- Guard over the tines of a walk-behind tiller; it keeps soil and stones off the user's feet and the motor.
- Datum: top of the gearbox flange, on the motor axis; x across, y rearward, z up.
- Tines: 206 mm across, axis at y = 41, z = −127, reaching x = ±179. Leave at least 10 mm.
- The gearbox flange, x ±40 by y ±54, comes up through the guard to z = 0.
- A metal frame sits on z = 0, with M5 threads at (±92, 70) and (±74, 54).
- The motor cover stands on top, out to x = ±111 and from y = −90 to 84. Its two screw bosses end at z = 50 above (±92, 4), and their screws come from below.
- An air grille stands at y = −75, 154 mm wide, and needs backing from behind.
- Knocks from stones, wet soil, sun.
- 50,000 a year; under 450 mm wide.

Stones hit this from below, so I want a tough skin that gives and doesn't rust: PP, injection moulded, 3 mm thick. It must be a UV-stabilised grade, best in black: plain PP turns brittle in the sun, and then a stone cracks it.

It is 361 mm wide, just past the tines, and about 255 mm from front to rear. The rear slopes down at 45° to turn soil back to the ground. The ribs over the tines reach z = −5 and still clear them by 19 mm.

A wide thin sheet flaps, so both side edges carry a bead, and a raised crease stiffens each wing.

Two hollow posts rise to z = 50 and meet the cover's bosses; the screws go up inside them. Five ribs at 28 mm spacing back the grille, and a low lip stands before it. Two short ribs at the rear locate the cover. Walls, ribs and posts are drafted to leave the mould up and down.

The part in FreeCAD (millimetres):

```python
"""Shield."""

from math import cos, radians, tan

import FreeCAD as App
import Part
from FreeCAD import Vector

BOSS_END = 40
FLANGE_HALF = 54
WALL, SHIELD_T, SHIELD_HALF = 2.5, 3, 180
SHIELD_ARCH = [(-115, -40, 1), (168, -40, 1), (128, 0, 12), (-91, 0, 30), (-106, -5.5, 4.5)]  # 255 deep, to reach over the tines at the rear
SHIELD_FRONT, SHIELD_REAR = -13, -16
SHIELD_SCREWS, POST_AT, POST_H = [(92, 70), (74, 54)], (92, 4), 50
GRILLE_Y, GRILLE_BOW = -75, 12


def slope(angle):
    return tan(radians(angle))


def rounded(corners, inset=0, z=0):
    """A wire through convex anticlockwise corners (x, y, radius) at height z, drawn in by inset."""
    points, arcs = [Vector(x, y, z) for x, y, _ in corners], []
    for k, (here, (_, _, r)) in enumerate(zip(points, corners)):
        come, go = (here - points[k - 1]).normalize(), (points[(k + 1) % len(points)] - here).normalize()
        half, inward = come.getAngle(go) / 2, (go - come).normalize()
        r = max(r - inset, 0.3)
        here = here + inward * (inset / cos(half))
        arcs.append((here - come * (r * tan(half)), here + inward * (r * (1 / cos(half) - 1)), here + go * (r * tan(half))))
    edges = []
    for arc, following in zip(arcs, arcs[1:] + arcs[:1]):
        edges.append(Part.Arc(*arc).toShape())
        edges.append(Part.LineSegment(arc[2], following[0]).toShape())
    return Part.Wire(edges)


def oblong(x0, y0, x1, y1, r):
    return [(x0, y0, r), (x1, y0, r), (x1, y1, r), (x0, y1, r)]


def blend(*wires):
    return Part.makeLoft(list(wires), True, True)


def sideways(shape):
    """Turn a shape so that its x, y and z run along y, z and x."""
    return shape.rotated(Vector(0, 0, 0), Vector(1, 1, 1), 120)


def post(at, d, z0, z1, draft=1):
    """A boss or core pin, d across at z1, that widens toward z0."""
    return Part.makeCone(d / 2 + (z1 - z0) * slope(draft), d / 2, z1 - z0, Vector(*at, z0), Vector(0, 0, 1))


def rib(a, b, root, z0=0, draft=1):
    """A drafted rib that stands on z0, with its crest from a to b."""
    along = Vector(b[0] - a[0], b[1] - a[1], 0).normalize()
    across, ends = Vector(-along.y, along.x, 0), []
    for (x, y, z), way in ((a, 1), (b, -1)):
        lean = abs(z - z0) * slope(draft)
        foot, crest = Vector(x, y, z0), Vector(x, y, z) + along * (way * lean)
        wide, narrow = across * (root / 2), across * (root / 2 - lean)
        ends.append(Part.makePolygon([foot - wide, foot + wide, crest + narrow, crest - narrow, foot - wide]))
    return blend(*ends)


def mirrored(points):
    return [(side * x, *rest) for x, *rest in points for side in (-1, 1)]


def shield_arch(inset, half):
    """All that lies under the shield's top, drawn in by inset."""
    profile = Part.Face(rounded(SHIELD_ARCH, inset, -half))
    arch = sideways(profile.extrude(Vector(0, 0, 2 * half)))
    for side in (-1, 1):  # raised creases
        foot, crest = sorted((side * 118, side * 172)), sorted((side * 135, side * 139))
        arch = arch.fuse(blend(
            rounded(oblong(foot[0], -87, foot[1], 120, 6), z=-1 - inset),
            rounded(oblong(crest[0], -80, crest[1], 110, 1.5), z=4.5 - inset),
        ))
    return arch


def shield_hem():
    """All that lies below the shield's front and rear edges."""
    half = SHIELD_HALF + 60
    outline = [(-200, -90), (200, -90), (200, SHIELD_REAR), (20, SHIELD_REAR), (0, SHIELD_FRONT), (-200, SHIELD_FRONT)]
    wire = Part.makePolygon([Vector(-half, y, z) for y, z in outline + outline[:1]])
    return Part.Face(wire).extrude(Vector(2 * half, 0, 0))


def shield_sides():
    """All that lies between the shield's drafted side edges."""
    z0, z1 = SHIELD_REAR - 1, 10
    wide = SHIELD_HALF + 0.7
    narrow = wide - (z1 - z0) * slope(2)
    outline = [(-wide, z0), (wide, z0), (narrow, z1), (-narrow, z1)]
    wire = Part.makePolygon([Vector(x, -130, z) for x, z in outline + outline[:1]])
    return Part.Face(wire).extrude(Vector(0, 300, 0))


shield = shield_arch(0, SHIELD_HALF + 2)
for side in (-1, 1):  # beads along both side edges
    sections = [rounded(SHIELD_ARCH, inset, side * x) for x, inset in ((SHIELD_HALF - 7, 0.5), (SHIELD_HALF - 4, -1.5), (SHIELD_HALF + 2, -1.5))]
    shield = shield.fuse(sideways(blend(*sections)))
shield = shield.cut(shield_arch(SHIELD_T, SHIELD_HALF + 9)).cut(shield_hem())
shield = shield.common(shield_sides())

for side in (-1, 1):
    shield = (
        shield
        .fuse(shield_arch(1, SHIELD_HALF).common(rib((side * 106, -62, -11), (side * 166, -62, -SHIELD_T - 0.2), 2.3, 3)))
        .fuse(rib((side * 107, -62, -5), (side * 107, 50, -5), 2.2, -1))
        .fuse(rib((side * 25, 80, 3), (side * 70, 80, 3), 2, -1))  # locates the housing
    )
for x in range(-56, 57, 28):  # back the grille
    shield = shield.fuse(rib((x, GRILLE_Y, 22), (x, GRILLE_Y + 12, 8), 2.2, -1, 0.6))
shield = shield.fuse(rib((-25, GRILLE_Y - GRILLE_BOW - 1.1, 1.8), (25, GRILLE_Y - GRILLE_BOW - 1.1, 1.8), 2, -1.5))  # lip before the grille

for at in mirrored([POST_AT]):
    shield = (
        shield
        .fuse(post(at, 14, -1, POST_H))
        .cut(post(at, 9.4, -SHIELD_T - 1, POST_H - WALL))
        .cut(Part.makeCylinder(2.3, POST_H, Vector(*at, 0)))
    )

opening = oblong(-BOSS_END - 0.6, -FLANGE_HALF - 0.6, BOSS_END + 0.6, FLANGE_HALF + 0.6, 1)
shield = shield.cut(Part.Face(rounded(opening, z=-SHIELD_T - 1)).extrude(Vector(0, 0, SHIELD_T + 2)))
for at in mirrored(SHIELD_SCREWS):
    shield = shield.cut(Part.makeCylinder(2.9, 3 * SHIELD_T, Vector(*at, -1.5 * SHIELD_T)))

result = shield.removeSplitter()
Part.show(result)
```
